We need the tray that a delivery trolley's battery slides into from the front. Take y = 0 at the front axle, rearward positive, and z = 0 on top of the frame tubes.

Two 22 mm steel tubes cross under the tray, at y = -190 and 270, and carry it. The pack is 108 mm wide, 80 high and weighs 4.3 kg; at home it lies from y = -182 to 215. One M6 thumb screw enters it from below at y = -150, after the pack has been pushed home. A steel plug bracket 50 mm wide stands on the floor from y = 221 to 251.

Carriers change packs without looking, often with gloves. Rain and grit get in. Reckon with three times the pack's weight on kerbs. Keep within x = ±100 and ahead of y = 300. Yearly number: 300.

A shallow channel does the job: a floor to slide on and two walls to guide. It is laser-cut and folded from 1.5 mm S235, which welds easily to the tubes.

The inside is 110 mm wide, so the pack has 1 mm on each side. The walls are 22 mm high. With 127 N spread over the pack's 397 mm, on tubes 460 mm apart, the moment is 8.2 N m, and the stress about 21 MPa at a drain hole. Stiffness comes from the walls, not the sheet.

At the front, the last 20 mm of each wall flares out by 5 mm and leads the pack in. The flares are cut free of the floor there, so they can be bent on their own before the walls. A hand feels for the mouth just there, and square corners in 1.5 mm sheet can cut it. So the front corners of flares and floor are rounded to 5 mm, and the edges there are deburred.

The screw's hole is a slot, 6.6 mm wide and 12.6 long, so the plug decides where the pack stops and not the screw. Three 50 mm holes drain the floor and save a little weight. The floor runs from y = -196 to 278, over both tubes.

The part in FreeCAD (millimetres):

```python
"""Battery tray."""

import math

import FreeCAD as App
import Part
from FreeCAD import Vector

SIDES = (1, -1)
TRAY_T, TRAY_W, TRAY_H, TRAY_FRONT, TRAY_REAR, TRAY_SCREW_Y = 1.5, 110, 22, -196, 278, -150
TRAY_FLARE = (5, 20)


def folded(points, t, radius, normal):
    """The section of a sheet of thickness t along a middle line, with bends of that inner radius."""
    r = radius + t / 2
    along = [(b - a).normalize() for a, b in zip(points, points[1:])]
    across = [normal.cross(d) for d in along]
    faces, starts, ends = [], [], []
    for h in (t / 2, -t / 2):
        edges = []
        start = points[0] + across[0] * h
        starts.append(start)
        for i, p in enumerate(points[1:-1]):
            half = along[i].getAngle(along[i + 1]) / 2
            tangent = r * math.tan(half)
            a = p - along[i] * tangent + across[i] * h
            b = p + along[i + 1] * tangent + across[i + 1] * h
            middle = p + (along[i + 1] - along[i]).normalize() * (r / math.cos(half) - r)
            middle = middle + (across[i] + across[i + 1]).normalize() * h
            edges += [Part.LineSegment(start, a).toShape(), Part.Arc(a, middle, b).toShape()]
            start = b
        end = points[-1] + across[-1] * h
        ends.append(end)
        edges.append(Part.LineSegment(start, end).toShape())
        faces.append(edges)
    left, right = faces
    outline = left + [Part.LineSegment(*ends).toShape()] + right[::-1] + [Part.LineSegment(*starts).toShape()]
    return Part.Face(Part.Wire(outline))


t, x, (flare, flare_l) = TRAY_T, (TRAY_W + TRAY_T) / 2, TRAY_FLARE
knee = TRAY_FRONT + flare_l

section = [Vector(px, knee + 5, pz) for px, pz in ((-x, TRAY_H), (-x, t / 2), (x, t / 2), (x, TRAY_H))]
tray = folded(section, t, t, Vector(0, 1, 0)).extrude(Vector(0, TRAY_REAR - knee - 5, 0))
tray = tray.makeChamfer(8, [e for e in tray.Edges
                            if e.CenterOfMass.y > TRAY_REAR - 0.01 and e.CenterOfMass.z > TRAY_H - 0.01])

width = TRAY_W - 4 * t
parts = [Part.makeBox(width, flare_l + 5, t, Vector(-width / 2, TRAY_FRONT, 0))]
for s in SIDES:
    line = [Vector(px, py, 4 * t) for px, py in ((s * x, knee + 5), (s * x, knee), (s * (x + flare), TRAY_FRONT))]
    parts.append(folded(line, t, t, Vector(0, 0, 1)).extrude(Vector(0, 0, TRAY_H - 4 * t)))
tray = tray.multiFuse(parts).removeSplitter()

# hands feel for the mouth; its edges are deburred too
tray = tray.makeFillet(5, [e for e in tray.Edges
                           if abs(e.Length - t) < 0.01 and e.CenterOfMass.y < TRAY_FRONT + 1])

# the pack is pushed home before its screw is tightened
r, low, high = 6.6 / 2, TRAY_SCREW_Y - 6 / 2, TRAY_SCREW_Y + 6 / 2
slot = Part.Wire([
    Part.LineSegment(Vector(r, low, 0), Vector(r, high, 0)).toShape(),
    Part.Arc(Vector(r, high, 0), Vector(0, high + r, 0), Vector(-r, high, 0)).toShape(),
    Part.LineSegment(Vector(-r, high, 0), Vector(-r, low, 0)).toShape(),
    Part.Arc(Vector(-r, low, 0), Vector(0, low - r, 0), Vector(r, low, 0)).toShape(),
])
tray = tray.cut(Part.Face(slot).extrude(Vector(0, 0, t)))

for y in (-60, 40, 140):
    tray = tray.cut(Part.makeCylinder(25, t + 2, Vector(0, y, -1)))  # lighten and drain it

result = tray
Part.show(result)
```
